We need the toothed sheet for a hybrid stepper's rotor. Sheets form two packs, each 17 mm long, on either side of an axially magnetised ring, 48 mm outside and 18.2 inside. All sizes are from the shaft axis.

The stator's bore is 52 mm, with teeth at a 7.2° pitch, each 0.4 of a pitch wide; the air gap is 0.1 mm. The packs are pressed on a knurled shaft seat of 18.06 mm. Both packs use the same sheet, yet the second must stand half a tooth pitch from the first, without measuring at assembly.

The rotor gives 3.5 N m, and its stator field alternates at up to 1,667 Hz. Sheets must hold together as a pack before they reach the shaft. The motor is built 6,000 times a year with 68 sheets in each, so 408,000 sheets. The stator's sheets come from the same supplier.

Alternating flux rules out a solid rotor, and 408,000 pieces a year pay for a progressive die. I use 0.5 mm electrical steel, M400-50A, and take the sheet from the disc that the stator's bore would otherwise waste. Thirty-four sheets make 17 mm.

The outside is 51.8, ground on the shaft, for a 0.1 gap. The die cuts the sheet at 51.9, on one line with the stator's bore, which leaves each of them 0.05 a side to finish. Cut at 51.8, the rotor would still lose its 0.05 a side in grinding, and the gap would be 0.15. I have asked the designer of the stator's sheet to cut its bore at 51.9 too, and to hone it to 52. Fifty round notches, 2 mm across, leave teeth about 1.3 wide on a 3.25 pitch once ground: the same 0.4 as the stator.

Five 6 mm holes take the pins of the assembly press. They lie a quarter pitch off the notches. Turn one pack over on pins in the same places and its teeth move a quarter pitch the other way, so the packs stand half a pitch apart by themselves. The magnet covers the holes, so no pin can pass through both packs: the press needs two sets in line, one entering each pack from its outer end. The model draws only the sheets, and still lacks both sets of pins.

Five half-sheared pegs, 2.5 across and 0.25 high, lock each sheet to the next, between those holes. If every sheet had them, the packs would leave the die as one endless stick: in every 34th sheet the die punches them right through, as 2.5 mm holes. These take the pegs of their own pack, and give the next pack nothing to hold. The model draws both sheets: `result` is the common one, `end_sheet` the 34th. The 18 mm bore gives 0.06 of press on the seat.

The model, in FreeCAD:

```python
"""Rotor lamination."""

import math
import FreeCAD as App
import Part
from FreeCAD import Vector

SHEET_T = 0.5
LOCK_D = 2.5
LOCK_H = 0.25
ROTOR_LOCK_R = 13.5
ROTOR_TEETH = 50
TOOTH_PITCH = 360 / ROTOR_TEETH
BORE_D, AIR_GAP = 52, 0.1  # between the honed bore and the ground rotor
TOOTH_GAP_D, TOOTH_GAP_SUNK = 2, 0.25  # round gaps, which leave teeth of 0.4 pitches
ROTOR_D = BORE_D - 2 * AIR_GAP
ROTOR_CUT_D = (BORE_D + ROTOR_D) / 2  # one cut parts rotor and stator, and leaves each 0.05 a side to finish
ROTOR_HOLES, ROTOR_HOLE_D, ROTOR_HOLE_R = 5, 6, 16.5  # a quarter pitch off a tooth: back to back on the pins of the press, the packs stand half a pitch apart
PACK_BORE = 18


def polar(radius, angle):
    return radius * math.cos(math.radians(angle)), radius * math.sin(math.radians(angle))


ROTOR_GAP_ANGLES = [90 + TOOTH_PITCH * (k + 0.25) for k in range(ROTOR_TEETH)]
ROTOR_PINS = [polar(ROTOR_HOLE_R, 90 + 360 / ROTOR_HOLES * k) for k in range(ROTOR_HOLES)]
ROTOR_LOCKS = [polar(ROTOR_LOCK_R, 360 / ROTOR_HOLES * k - 90) for k in range(ROTOR_HOLES)]


def interlocked(sheet, places):
    """A sheet with half-sheared interlocks: pegs above, and pits below for the pegs of the next sheet."""
    pegs = [Part.makeCylinder(LOCK_D / 2, LOCK_H, Vector(x, y, SHEET_T)) for x, y in places]
    pits = [Part.makeCylinder(LOCK_D / 2, LOCK_H, Vector(x, y, 0)) for x, y in places]
    return sheet.fuse(pegs).cut(pits)


gap = Part.makeCylinder(TOOTH_GAP_D / 2, SHEET_T, Vector(ROTOR_D / 2 - TOOTH_GAP_SUNK, 0, 0))
cuts = [Part.makeCylinder(PACK_BORE / 2, SHEET_T)]
cuts += [gap.rotated(Vector(0, 0, 0), Vector(0, 0, 1), angle) for angle in ROTOR_GAP_ANGLES]
cuts += [Part.makeCylinder(ROTOR_HOLE_D / 2, SHEET_T, Vector(x, y, 0)) for x, y in ROTOR_PINS]
sheet = Part.makeCylinder(ROTOR_CUT_D / 2, SHEET_T).cut(cuts)

result = interlocked(sheet, ROTOR_LOCKS)
Part.show(result)
```
